A breaker's spring mechanism is built between two upright plates, 98 mm apart inside, that bolt to the front of a moulded case. This is the left plate; 4,000 a year.

Positions are (y rearward, z up), with the case's front face at y = 80.
- Camshaft bearing housing, 25 mm: (-26, 90).
- Two needle bearings, 10 mm: (-22, 224), (4, 224).
- Six cross shafts with M8 ends: (-8, 162), (2.5, 50), (12, 140), (68, 107), (29.7, 199.9), (112, 72).
- A 25 mm shaft already on the case, at (55, 165), must pass freely as the mechanism comes on from the front.
- Case: M6 threads 13 mm outside the plate, z = 137 and 212. A niche reaches back to y = 124 between z = 44 and 99.
- A bracket on two M5 screws: (34, 78), (34, 118).
- A spring pushes the rearmost shaft with 2.9 kN, 20.5 mm from this plate.
- Top edge at z = 232, where a shelf lies; front limit y = -55.

The spring pushes between the rearmost shaft and the cam and rocker in front. With all their seats in one plate, that force closes inside the steel and does not load the case. This plate takes 2.9 x 77.5/98 = 2.3 kN, and an 8 mm shaft end in 4 mm of S235 bears it with 2,300/(8 x 4) = 72 MPa.

The plate is laser cut, and a tail reaches into the niche for the rearmost shaft. Two flanges fold outward onto the case, where their M6 screws can be reached from the front. A slot about 28 mm wide, open to the rear, lets the plate slide over the 25 mm shaft.

The bearing seats are reamed, and the shafts' holes are finished in one jig, because latches depend on their distances. The two needle bearings' seats are drawn at 9.988 mm and reamed after zinc plating to 10 N6 (9.984 to 9.993 mm), which these thin cups need in steel. A seat of 9.97 mm would be 0.014 mm under the smallest such bore, which can use up the needles' least play of 0.010 mm and bind the shafts in them. There are also holes for two springs' ends, an earth stud and a cable tie. The finish is zinc.

CAD program (CadQuery, mm):

```python
"""Left plate."""

from math import acos, asin, atan2, cos, degrees, dist, radians, sin
import cadquery as cq


def polar(radius, angle, centre=(0, 0)):
    return (centre[0] + radius * cos(radians(angle)), centre[1] + radius * sin(radians(angle)))


def heading(a, b):
    return degrees(atan2(b[1] - a[1], b[0] - a[0]))


def turned(point, angle, centre=(0, 0)):
    return polar(dist(point, centre), heading(centre, point) + angle, centre)


def meet(a, reach_a, b, reach_b, side):
    """Where two links from a and b meet: left (1) or right (-1) of the line from a to b."""
    span = dist(a, b)
    spread = degrees(acos((reach_a**2 + span**2 - reach_b**2) / (2 * reach_a * span)))
    return polar(reach_a, heading(a, b) + side * spread, a)


def grown(span, by):
    return (span[0] - by, span[1] + by)


PRESS = 0.012  # off the hole that a needle bearing is pressed into
CLEAR = {3: 3.4, 4: 4.5, 5: 5.5, 6: 6.6, 8: 9, 10: 11}  # clearance holes
HOOK_HOLE = 2  # takes the end of a torsion spring
CASE_FRONT = 80
NICHE_Z = (44, 99)
CARRIER_AXIS, CARRIER_SWING = (155, 72), 16
LINK_PIN = (142, 147)
POLE_AXIS = (55, 165)
POLE_D = 25
FRAME_X = (-56, 42)  # between the plates of the mechanism
ARM_R = 36
DRIVE_LINK_L = 53
TAIL_PIN = polar(28, 221)
EYE_R = 9
BUFFER_D = 28
LINK_PIN_OPEN = turned(LINK_PIN, CARRIER_SWING, CARRIER_AXIS)
ARM_PIN = meet(POLE_AXIS, ARM_R, LINK_PIN_OPEN, DRIVE_LINK_L, -1)
ARM_OPEN = heading(POLE_AXIS, ARM_PIN)


def on_arm(point, closed_by=0):
    return polar(dist(point, (0, 0)), heading((0, 0), point) + ARM_OPEN + closed_by, POLE_AXIS)


TAIL_OPEN = on_arm(TAIL_PIN)
PLATE_T, FRAME_FRONT, FRAME_Z = 4, -48, (40, 232)
FRAME_OUT = grown(FRAME_X, PLATE_T)
FRAME_FLANGE, FLANGES_Z = 22, ((124, 150), (196, 230))
FRAME_SCREWS = [(FRAME_OUT[0] - 13, z) for z in (137, 212)]
CAM_AXIS, LATCH_AXIS, ROCKER_AXIS, SEAT_AXIS = (-26, 90), (-8, 162), (2.5, 50), (112, 72)
TRIP_AXIS, CLOSE_AXIS = (-22, 224), (4, 224)
STOP_ROD, TIE_ROD = (12, 140), (68, 107)
BUFFER_ROD = (TAIL_OPEN[0], TAIL_OPEN[1] + EYE_R + BUFFER_D / 2)
SPACERS = [STOP_ROD, TIE_ROD, BUFFER_ROD, SEAT_AXIS]
CROSS_SHAFTS = [LATCH_AXIS, ROCKER_AXIS, *SPACERS]
SPIGOT_HOLE = 8.1
HOUSING_D = 25
NEEDLE_D = 10
NEEDLE_SEAT = NEEDLE_D - PRESS  # the middle of 10 N6, for journals h6 and needles F8; reamed after plating
TRIP_SPRING = (0.8, (12, -6))  # wire, hooked end
CRANK_SPRING = (1.2, (-9, -10))
UNIT_BRACKET_SCREWS = [(34, 78), (34, 118)]
BOND_THREAD = 6
PLATE_BOND = (52, 72)
PLATE_TIE, TIE_HOLE = (69, 57), 4.5


def hook_hole(spring, axis):
    """The centre of the hole whose side a torsion spring's end bears on."""
    wire, tip = spring
    return polar(dist(tip, (0, 0)) + (HOOK_HOLE - wire) / 2, heading((0, 0), tip), axis)


inner, outer = FRAME_X[0], FRAME_OUT[0]
low, top = FRAME_Z
edge = CASE_FRONT - 3 * PLATE_T
relief = FLANGES_Z[0][0] - PLATE_T

# the outline, in (y, z)
plate = (
    cq.Workplane("YZ", origin=(inner, 0, 0))
    .polyline([
        (FRAME_FRONT, low),
        (30, low),
        (SEAT_AXIS[0] + 10, SEAT_AXIS[1] - 9),
        (SEAT_AXIS[0] + 10, SEAT_AXIS[1] + 12),
        (CASE_FRONT - 2, NICHE_Z[1] - 3),
        (CASE_FRONT - 2, relief),
        (edge, relief),
        (edge, top),
        (FRAME_FRONT + 14, top),
        (FRAME_FRONT, top - 40),
    ])
    .close()
    .extrude(-PLATE_T)
)
plate = plate.edges("|X").filter(lambda e: abs(e.Center().y - edge) > 0.1).fillet(4)
plate = plate.edges(cq.selectors.NearestToPointSelector(((inner + outer) / 2, edge, relief))).fillet(1)

# two flanges for the case, bent outwards
bend_x, bend_y = outer - PLATE_T, CASE_FRONT - 2 * PLATE_T
tip_x = outer - FRAME_FLANGE
for start, end in FLANGES_Z:
    flange = (
        cq.Workplane("XY", origin=(0, 0, start))
        .moveTo(inner, edge)
        .lineTo(inner, bend_y)
        .tangentArcPoint((bend_x, CASE_FRONT), relative=False)
        .lineTo(tip_x, CASE_FRONT)
        .lineTo(tip_x, CASE_FRONT - PLATE_T)
        .lineTo(bend_x, CASE_FRONT - PLATE_T)
        .tangentArcPoint((outer, bend_y), relative=False)
        .lineTo(outer, edge)
        .close()
        .extrude(end - start)
    )
    plate = plate.union(flange)

screw_holes = (
    cq.Workplane("XZ", origin=(0, CASE_FRONT, 0))
    .pushPoints(FRAME_SCREWS)
    .circle(CLEAR[6] / 2)
    .extrude(PLATE_T)
)
plate = plate.cut(screw_holes)

# a gap that clears the pole shaft, slightly wider towards the rear
gap_r, mouth_r = POLE_D / 2 + 1.5, POLE_D / 2 + 2
mouth = (CASE_FRONT + 20, POLE_AXIS[1])
normal = 90 + degrees(asin((mouth_r - gap_r) / dist(POLE_AXIS, mouth)))
plate = (
    plate.moveTo(*polar(gap_r, normal, POLE_AXIS))
    .threePointArc(polar(gap_r, 180, POLE_AXIS), polar(gap_r, -normal, POLE_AXIS))
    .lineTo(*polar(mouth_r, -normal, mouth))
    .lineTo(*polar(mouth_r, normal, mouth))
    .close()
    .cutBlind(-PLATE_T)
)

# the shafts' holes, and those for the bond, the tie, the unit's bracket and the springs
for diameter, centres in (
    (SPIGOT_HOLE, CROSS_SHAFTS),
    (NEEDLE_SEAT, [TRIP_AXIS, CLOSE_AXIS]),
    (HOUSING_D, [CAM_AXIS]),
    (BOND_THREAD, [PLATE_BOND]),
    (TIE_HOLE, [PLATE_TIE]),
    (5, UNIT_BRACKET_SCREWS),
    (HOOK_HOLE, [hook_hole(TRIP_SPRING, TRIP_AXIS), hook_hole(CRANK_SPRING, CLOSE_AXIS)]),
):
    plate = plate.pushPoints(centres).circle(diameter / 2).cutBlind(-PLATE_T)

result = plate
```
